The tray is the floor and sides of an 8 kg rack power unit, 400 mm from connector panel to bay face, which passes posts 450 apart within 44.45 height, holds modules 41.4 high under a 1 mm cover set between its sides, and lets 18 l/s of warm air out sideways before y 180 through openings under 5 mm. From the middle of the connector edge's underside, as (x,y) with slashes between alternatives, M3 countersunk screws with special small heads, 4.7 across, sit in the floor at (−191/−10/191,7), (−200/−42/90/200,185), (−169/−40/89,220/310/391) and (−208/−184/104/208,393); side screws at y 10/185/372 and M4 threads for rack ears, 130 N each, at y 39/59/215/235/348 share heights 7/36. Standoffs with 4.2 shanks stand at (−109/−37,23), (22.4/80/137.6,20), (−104/−40/51/138,84), (−143/−40/60,124) and (−139/−83/−10/46,166), M4 studs at (−205/−168,70), and clinch nuts with 5.4 shanks at (−172,122) and (−112/−25,110).

Everything locates on this piece, so it is one folded U: 1 mm galvanised steel, turret punched, bent twice and powder coated outside only, so that the inside can carry earth.

At 440 wide it leaves 5 mm to each post. At 44 high, floor and cover leave 42 mm for the 41.4 mm modules.

Each side has 184 hexagonal vents, 4.2 across flats. Together they open 56 cm², so 18 l/s leaves at 3.2 m/s. Vents within 6.5 mm of an ear thread are left out, which keeps sound metal round the loaded screws.

The ear threads are collars drawn inward, 2.1 mm long with the sheet. The lower row is too near the bend for clinch nuts. The short thread limits tightening, but carries 130 N easily. Shallow 4.7 mm countersinks keep the M3 heads flush with floor and sides.

The part in CadQuery (millimetres):

```python
"""Tray."""

from math import cos, dist, pi, sin
import cadquery as cq

W, D, H = 440, 400, 44
T, R = 1, 1  # sheet and inner bend radius
FLANGE_SCREW = 7  # inner flanges
SIDE_Z = (7, 36)  # two rows of holes in each side
CSK_D, CSK_HOLE, COLLAR_H = 4.7, 3.5, 1.1
PANEL_SCREW_X = (-191, -10, 191)
PANEL_SCREW_Y = 10
EAR_Y = (39, 59, 215, 235, 348)  # M4 threads for loose 19 inch rack ears
REAR_SCREW_Y = 372
VENT_AF, VENT_PITCH, VENT_ROW = 4.2, 5.4, 4.7
VENT_START, VENT_COUNT, VENT_LAND = (25, 7.4), (28, 7), 6.5
SMALL_X = [8 + 28.8 * i for i in range(6)]
CLINCH_D = 5.4
MODULE_W = 126
MODULE_D = 208
STOP_Y = D - MODULE_D
BAY_PLAY, RIB_H = 0.3, 1.4
BAY_PITCH = T + MODULE_W + 2 * BAY_PLAY + RIB_H
GUIDE_X = [-176 + BAY_PITCH * i for i in range(3)]
GUIDE_SCREW_Y = (28, 118, 199)
BAY_X = [x + (BAY_PITCH + T) / 2 for x in GUIDE_X[:2]]  # midway between two guides
BULKHEAD_SCREW_X = (-200, -42, 90, 200)
LEFT_FILLER = {"screws": (-208, -184)}
RIGHT_FILLER = {"screws": (104, 208)}
SOCKET_SCREW = (28, 166)
STANDOFF_D = 4.2
DISTRIBUTION_MOUNTS = [(-109, 23), (-37, 23), *[((a + b) / 2, 20) for a, b in zip(SMALL_X[::2], SMALL_X[1::2])],
                       *[(x, 84) for x in (-104, -40, 51, 138)]]
SOCKET_MOUNTS = [(x + s * SOCKET_SCREW[0], SOCKET_SCREW[1]) for x in BAY_X for s in (-1, 1)]
BACKPLANE_MOUNTS = [(x, 124) for x in (-143, -40, 60)] + SOCKET_MOUNTS
FLOOR_STUDS = [(-205, 70), (-168, 70)]
STUD_D = 4
CLIP_NUTS = [(-172, 122), (-112, 110), (-25, 110)]

MOUNTS = DISTRIBUTION_MOUNTS + BACKPLANE_MOUNTS
VENTS = [(VENT_START[0] + (i + j % 2 / 2) * VENT_PITCH, VENT_START[1] + j * VENT_ROW)
         for j in range(VENT_COUNT[1]) for i in range(VENT_COUNT[0])]
VENTS = [v for v in VENTS if all(dist(v, (y, z)) > VENT_LAND for y in EAR_Y for z in SIDE_Z)]
EAR_THREADS = [(y, z) for y in EAR_Y for z in SIDE_Z]
SIDE_SCREWS = [(y, z) for y in (PANEL_SCREW_Y, STOP_Y - FLANGE_SCREW, REAR_SCREW_Y) for z in SIDE_Z]
FLOOR_SCREWS = ([(x, FLANGE_SCREW) for x in PANEL_SCREW_X]
                + [(x, STOP_Y - FLANGE_SCREW) for x in BULKHEAD_SCREW_X]
                + [(x + FLANGE_SCREW, STOP_Y + y) for x in GUIDE_X for y in GUIDE_SCREW_Y]
                + [(x, D - FLANGE_SCREW) for x in LEFT_FILLER["screws"] + RIGHT_FILLER["screws"]])


def half_block(width, height, r):
    """Right half of a block with its lower long edge rounded."""
    return (
        cq.Workplane("XY")
        .box(width, D, height, centered=False)
        .edges("|Y and >X and <Z")
        .fillet(r)
    )


# The right half of the folded sheet
half = half_block(W / 2, H, R + T).cut(half_block(W / 2 - T, H, R).translate((0, 0, T)))

# Tapped collars, drawn inward from the sheet's outside; their rounded roots are left sharp
half = (
    half.copyWorkplane(cq.Workplane("YZ", origin=(W / 2, 0, 0)))
    .pushPoints(EAR_THREADS)
    .circle((4 + T) / 2)
    .extrude(-(T + COLLAR_H))
    .pushPoints(EAR_THREADS)
    .hole(4, T + COLLAR_H)
    .pushPoints(SIDE_SCREWS)
    .cskHole(CSK_HOLE, CSK_D, 90, T)
)

# Vents, with a corner of each hexagon pointing up
vent_r = VENT_AF / 2 / cos(pi / 6)
vent = (
    cq.Workplane("YZ", origin=(W / 2, 0, 0))
    .polyline([(vent_r * cos(a), vent_r * sin(a)) for a in [pi / 6 + i * pi / 3 for i in range(6)]])
    .close()
    .extrude(-T)
    .val()
)
half = half.cut(cq.Compound.makeCompound([vent.moved(cq.Location((0, y, z))) for y, z in VENTS]))

# the left side mirrors the right
tray = half.mirror("YZ", union=True)

# Floor: countersinks from below, plain holes from above
tray = (
    tray.copyWorkplane(cq.Workplane("YX"))
    .pushPoints([(y, x) for x, y in FLOOR_SCREWS])
    .cskHole(CSK_HOLE, CSK_D, 90, T)
    .copyWorkplane(cq.Workplane("XY", origin=(0, 0, T)))
    .pushPoints(MOUNTS)
    .hole(STANDOFF_D, T)
    .pushPoints(FLOOR_STUDS)
    .hole(STUD_D, T)
    .pushPoints(CLIP_NUTS)
    .hole(CLINCH_D, T)
)

result = tray
```
